Behind the body of a spraying drone, a satellite receiver stands on a mast and a height radar hangs below. One flat part carries both, away from the power wiring.

Requirements, from the body's centre, Y to the rear, in mm:
- It lies under the top plate, whose edge is at y = 176, and is held by four M3 screws at x ±15, y 134 and 145.
- It leaves through an opening in the rear wall at y = 165, 48 wide and 2.2 high.
- Mast foot: one M3 screw from below, at (6, 191).
- Panel socket with an 8 mm thread, at (−10, 191).
- Radar frame underneath: M3 at x ±18, y 203 and 240.
- Everything carried weighs 150 g, centred near y = 215; landings reach 4 g.
- Outdoors, with dust and spray drift.
- 200 a year, without tooling.

The wall's opening sets the thickness: 2 mm fits its 2.2 mm height. Phenolic laminate of that gauge is cheap, stands damp and is routed complete in one clamping.

The load is 0.15 kg × 4 × 9.81 = 5.9 N. The top plate lies above the tab and cannot hold it up, so I take the lever to the rear screw row, 70 mm. The section there is 44 mm less two 3.2 mm holes, which gives 413 N mm / 25 mm³ = 17 MPa. The laminate bears several times that.

A width of 44 mm leaves 2 mm each side in the opening and 4 mm from the radar screws to the edge. The length runs from y = 128 to 245, 6 mm before the first screws and 5 mm past the last. The socket's hole is 8.2 mm, the others are 3.2 mm, and the corners are rounded to 2 mm.

The model, in build123d:

```python
"""Receiver tab."""

from build123d import *

M3_PLATE = 3.2
SHEET_T = 2
TONGUE_W, TONGUE_Y, TONGUE_SCREWS = 44, (128, 245), [(x, y) for x in (-15, 15) for y in (134, 145)]
RADAR_FRAME_Y = 215
RADAR_FRAME_SCREWS = [(x, y) for x in (-18, 18) for y in (-12, 25)]
MAST_AT = (6, 191)
SOCKET_AT, SOCKET_D = (-10, 191), 8


def drilled(points, d=M3_PLATE):
    with Locations(*points):
        Circle(d / 2, mode=Mode.SUBTRACT)


with BuildPart() as part:
    with BuildSketch():
        with Locations((0, sum(TONGUE_Y) / 2)):
            RectangleRounded(TONGUE_W, TONGUE_Y[1] - TONGUE_Y[0], 2)
        drilled(TONGUE_SCREWS + [MAST_AT] + [(x, RADAR_FRAME_Y + y) for x, y in RADAR_FRAME_SCREWS])
        drilled([SOCKET_AT], SOCKET_D + 0.2)
    extrude(amount=SHEET_T)

result = part.part
```
